The reach motor of a stacker hangs its pinion below a mounting plate, and two posts carry that plate, one ahead of the pinion and one behind. Please design the post; 600 a year.

Heights are from the carriage's floor plate, other sizes from the pinion's axis. The mounting plate's underside is at 185. The plate reaches 58 inboard and 81 fore and aft. The carriage's side plate has its inner face 8.5 outboard of the axis and its top edge at 106. The posts' outer faces stand 75 fore and aft of the axis. The pinion, 78 over its tips, turns between them at heights from 131 to 157 and is fitted from the inboard side.

The rack pushes back with up to 8 kN along the travel. Floor, side and mounting plate are all weldable structural steel.

Thrust along the travel makes the two posts sway together, each across its thin direction. I count on 4 kN a post, held at floor and mounting plate: 4 kN x 185 / 2 = 370 N m.

A plain rectangle of 12 mm S355 plate, 64.5 wide and 185 high, then sees 239 MPa at peak thrust, against a yield of 355. That ignores the weld to the side plate, which stiffens the lower 106 mm.

The width runs from the side plate to 56 mm inboard of the axis, 2 mm short of the mounting plate's edge. At 12 mm thick the posts leave 126 mm between them, so the 78 mm pinion goes in easily.

Laser cutting gives the whole shape; there are no holes, and all three joints are fillet welds.

CAD program (CadQuery, mm):

```python
"""Motor post, drawn flat. x runs outboard from the truck's middle, with the pinion's axis at 353.5; y is the height over the ground, with the top of the carriage's floor plate at 65; z is the thickness."""

import cadquery as cq

LEG_IN = 385
RAIL_H = 45
LEG_WALL = 16
RAIL_BACK = LEG_IN + RAIL_H
AXLE_IN = RAIL_BACK - LEG_WALL
MODULE = 3
REACH_TEETH = 24
LEG_STACK = 32
PLATE_T = 20
REACH_OUT = AXLE_IN - LEG_STACK
REACH_IN = REACH_OUT - PLATE_T
REACH_FLOOR_Z = 35
REACH_FLOOR_T = 30
REACH_FLOOR = REACH_FLOOR_Z + REACH_FLOOR_T
RACK_PITCH_X = 390
RACK_PLAY = 0.5
PINION_X = RACK_PITCH_X - RACK_PLAY - MODULE * REACH_TEETH / 2
MOTOR_PLATE_Z = 250
MOTOR_PLATE_T = 12

post = (
    cq.Workplane("XY", origin=(PINION_X - 56, REACH_FLOOR, 0))
    .box(REACH_IN - (PINION_X - 56), MOTOR_PLATE_Z - REACH_FLOOR, MOTOR_PLATE_T, centered=False)
)

result = post
```
